We need the base that holds an underwater vehicle's antenna mast. Datum: the spar's axis, 178 mm above the hull axis, where the spar leaves your part.

- Spar: 20 mm diameter, raked 17° aft, bonded in, reaching 34 mm down its axis from the datum.
- Support: a flat frame edge 44 mm below, with two M5 threads 10.5 mm ahead and 22 mm either side.
- Between them lies a plastic shell that must carry nothing. Its radius about the hull axis is 143.5 mm at 45 mm aft, 147 at the datum and 151.3 at 86 mm ahead. It has 14 mm holes, raked like the spar, over the threads, and a 22 mm one on the spar's axis, for the spar's end and its cable.
- Above: a streamlined blade, 68 x 24 mm, nose 25 mm ahead, located by a 4 mm pin 20 mm aft.
- Behind: a ridge butts at 45 mm aft, with a 4 mm pin 18 mm below the datum.

Load: 200 N sideways, 390 mm up the spar. Seawater, 30 bar. Six a year.

The side load must reach the frame without touching the shell. Two 13 mm bosses pass through the shell's holes and stand on the frame, while the skirt clears the shell by a nominal 0.5 mm, so it must be eased wherever a moulding stands high. About the frame's edge the tipping moment is 200 × (0.39 cos 17° + 0.044) = 83 N m. Over 50.5 mm, from one screw to the far boss's edge, that pulls 1.7 kN on one M5.

That load sets the gap. The moment puts 83 / 0.044 = 1.9 kN on each boss, which squeezes its 12.5 mm of resin (109 mm², about 2.5 GPa) by 0.09 mm. At the skirt's edge, 32 mm out, that makes 0.13 mm, and the frame gives too, so a gap of 0.1 mm would close and load the shell. The 0.5 mm leaves 0.37 mm for the frame's give. The bosses' cylinders are 20 mm long, so that their whole tops run into the body; at 18 mm they would stop up to 0.5 mm short of it on one side.

The body blends from a rounded base, 68 mm wide at most where it meets the shell, to a 26 mm top, just wider than the blade. At six a year I print this shape in resin, and print it solid, since a closed void would be crushed at 30 bar.

The spar's hole is 20.3 mm, for adhesive. The screw heads sink to a seat 26 mm below the top, in 10.6 mm counterbores that straddle the spar. Two 4.1 mm holes take the pins. The weak place is the socket's rim, where only 2.85 mm is left at each side, so I would load-test the first one.

The part in CadQuery (millimetres):

```python
"""Mast foot."""

import math
import cadquery as cq

HULL_R = 152.5
AFT_SEAM = 970
TIP_R = 6  # the tail's curve ends on this radius
HEAD_OUT = 70
AFT_FACE = AFT_SEAM - HEAD_OUT
MAST_X, MAST_Z, RAKE = 812, 178, 17  # where the spar leaves the foot
MAST_T = 24
MAST_LEAD = 25
SPAR_R = 10
FOOT_BACK, FOOT_FRONT, FOOT_HALF, FOOT_BASE_Z, FOOT_SCREW_Y = -45, 86, 36, 136, 22
FOOT_BOSS_R, FOOT_LAND_Z = 6.5, 134  # the foot stands on the mast frame, through the fairing
FRAME_T = 15
SHORT_SPACER = 70
CLEARANCE = {3: 3.4, 4: 4.5, 5: 5.5, 6: 6.6, 8: 9}
FWD, PORT = cq.Vector(1, 0, 0), cq.Vector(0, 1, 0)
SPAR_WAY = cq.Vector(-math.sin(math.radians(RAKE)), 0, math.cos(math.radians(RAKE)))


def tail_r(x, inset=0):
    """A cubic: tangent to the hull at the seam, with no curvature left at the tip."""
    t = (AFT_SEAM - x) / AFT_SEAM
    return HULL_R - (HULL_R - TIP_R) * (3 * t**2 - t**3) / 2 - inset * math.hypot(1, tail_slope(x))


def tail_slope(x):
    t = (AFT_SEAM - x) / AFT_SEAM
    return (HULL_R - TIP_R) * (6 * t - 3 * t**2) / 2 / AFT_SEAM


def tail_line(start, end, origin, inset=0):
    return [(x - origin, tail_r(x, inset)) for x in (start + (end - start) * k / 8 for k in range(9))]


def both(y, z):
    return [(-y, z), (y, z)]


def drill(at, along, d, depth):
    """A blind hole's tool with a drill tip; along lies in the plane of symmetry."""
    r = d / 2
    tip = depth + r * math.tan(math.radians(31))
    return (
        cq.Workplane(cq.Plane(at, along, PORT))
        .polyline([(-2, 0), (-2, r), (depth, r), (tip, 0)])
        .close()
        .revolve(360, (0, 0), (1, 0))
    )


def hooped(line):
    """A round body about x, lofted through (station, radius) hoops that start clear of its holes."""
    hoops = [cq.Workplane(cq.Plane((x, 0, 0), (0, 0, -1), FWD)).circle(r).val() for x, r in line]
    return cq.Workplane(obj=cq.Solid.makeLoft(hoops))


def tail_body(start, end, origin, inset=0):
    return hooped(tail_line(start, end, origin, inset))


FOOT_SCREW_X = AFT_FACE - SHORT_SPACER - FRAME_T / 2


def raked(height):
    return SPAR_WAY * (height / SPAR_WAY.z)


def spar_hole(low, high, radius=SPAR_R):
    return (
        cq.Workplane(cq.Plane(raked(low), PORT, SPAR_WAY))
        .circle(radius + 0.15)
        .extrude((high - low) / SPAR_WAY.z)
    )


MAST_DOWEL = cq.Vector(-20, 0, 0)  # clocks the blade on the foot
DORSAL_DOWEL_Z = 160
FOOT_SEAT_Z = 152


def foot_plan(half, front, nose, z=0):
    return (
        cq.Workplane("XY", origin=(0, 0, z))
        .moveTo(front - nose, -half)
        .ellipseArc(nose, half, -90, 90)
        .lineTo(FOOT_BACK, half)
        .lineTo(FOOT_BACK, -half)
        .close()
        .val()
    )


foot = cq.Workplane(
    obj=cq.Solid.makeLoft(
        [
            foot_plan(FOOT_HALF, FOOT_FRONT, 80, FOOT_BASE_Z - MAST_Z),
            foot_plan(MAST_T / 2 + 1, MAST_LEAD + 1, 21),
        ],
        True,
    )
)
# the skirt's edge sinks 0.13 and the frame's give under a side load
foot = foot.cut(tail_body(700, 940, MAST_X, -0.5).translate((0, 0, -MAST_Z)))

# the bosses' axes are raked as the spar is
bosses = (
    cq.Workplane(cq.Plane((FOOT_SCREW_X - MAST_X, 0, FOOT_LAND_Z + 5 - MAST_Z), PORT, SPAR_WAY))
    .pushPoints(both(FOOT_SCREW_Y, 0))
    .circle(FOOT_BOSS_R)
    .extrude(10, both=True)
)
below = cq.Workplane("XY", origin=(0, 0, FOOT_LAND_Z - MAST_Z)).rect(300, 200).extrude(-30)
foot = foot.union(bosses).cut(below)

foot = foot.cut(spar_hole(-50, 5))

# screws and their heads
foot = (
    foot.copyWorkplane(cq.Workplane("XY", origin=(FOOT_SCREW_X - MAST_X, 0, 0)))
    .pushPoints([(0, -FOOT_SCREW_Y), (0, FOOT_SCREW_Y)])
    .cboreHole(CLEARANCE[5], 10.6, MAST_Z - FOOT_SEAT_Z)
)

# dowels
foot = foot.cut(drill(MAST_DOWEL, SPAR_WAY * -1, 4.1, 10))
foot = foot.cut(drill(cq.Vector(FOOT_BACK, 0, DORSAL_DOWEL_Z - MAST_Z), FWD, 4.1, 10))

result = foot
```
